This part joins a gearmotor's shaft to a bought wheel on a small indoor robot. Distances run outward along the shaft from the gearmotor's mounting face.
- Shaft: 6 mm diameter, ending at 20 mm; 5.5 mm over a flat that runs from 7 to 20 mm.
- The gearmotor's fixed boss, 12 mm in diameter, ends at 5 mm.
- Wheel: hexagon socket 12.2 mm across flats and 13.9 mm across its rounded corners, 6 mm deep, with its floor at 37 mm. The floor is a 3 mm web with a 4.5 mm hole.
- An 8-32 screw, 12.7 mm long, with a 0.8 mm washer, clamps the web from outside.
- Torque: 1.37 N m either way when a wheel jams.
- Side load: 185 N at 37 mm, when a hand leans on a corner of the robot.
- The wheel must come off without disturbing the fit on the shaft.
- Four per robot, 800 a year.

The shaft stops 17 mm short of the wheel's seat, so the hub is a 31 mm long bridge, from 6 to 37 mm. That keeps it 1 mm clear of the fixed boss. It is turned from 6061-T6 bar, and the hexagon is then milled.

The bore is 14 mm deep and its floor stops on the shaft's end, which sets the wheel's position without measuring. An M4 set screw, 12.5 mm from the gearmotor's face, bears on the middle part of the flat. With a 15 mm body, a 5 mm long set screw ends flush with the surface.

The hexagon is 12 mm across flats and 7 mm long, 1 mm longer than the socket is deep, so the wheel seats on the hub's end and not on its shoulder. Its corners are turned to 13.5 mm to clear the socket's rounded ones. The 8-32 thread is 12 mm deep; the screw enters 12.7 − 3 − 0.8 = 8.9 mm, about twice its diameter.

CAD program (CadQuery, mm):

```python
"""Hub. Origin: the end that the rim bears on; the motor's shaft enters from -z."""

import math

import cadquery as cq

TRACK = 207
SHEET = 1.5
BODY_W = 136
SIDE_Y = BODY_W / 2
WALL_Y = SIDE_Y - SHEET
SHAFT_D = 6
SHAFT_L = 20
HUB_D, HUB_L, HUB_CHAMFER = 15, 31, 0.5
HEX_AF, HEX_D, HEX_L = 12, 13.5, 7  # its corners are turned off
HUB_BORE_L = WALL_Y + SHAFT_L - (TRACK / 2 - HUB_L)  # its floor stops on the shaft's end
HUB_THREAD_L, HUB_TAP_DRILL = 12, 3.5
SET_SCREW_D, SET_SCREW_AT = 4, 24.5
UNC8_D = 4.17

r, c, bore, thread, core = HUB_D / 2, HUB_CHAMFER, SHAFT_D / 2, UNC8_D / 2, HUB_TAP_DRILL / 2
tip, floor = HEX_AF / 2 - c, HUB_BORE_L - HUB_L
hub = (
    cq.Workplane("XZ")
    .polyline([
        (thread, 0), (thread, -HUB_THREAD_L), (core, -HUB_THREAD_L), (core, floor), (bore, floor), (bore, c - HUB_L), (bore + c, -HUB_L),
        (r - c, -HUB_L), (r, c - HUB_L), (r, -HEX_L), (HEX_D / 2, -HEX_L), (HEX_D / 2, tip - HEX_D / 2), (tip, 0),
    ])
    .close()
    .revolve(360, (0, 0, 0), (0, 1, 0))
)
around_hex = cq.Workplane("XY").circle(HUB_D).polygon(6, HEX_AF / math.cos(math.pi / 6)).extrude(-HEX_L)
set_screw = cq.Workplane("XZ").center(0, -SET_SCREW_AT).circle(SET_SCREW_D / 2).extrude(-HUB_D)

result = hub.cut(around_hex).cut(set_screw)
```
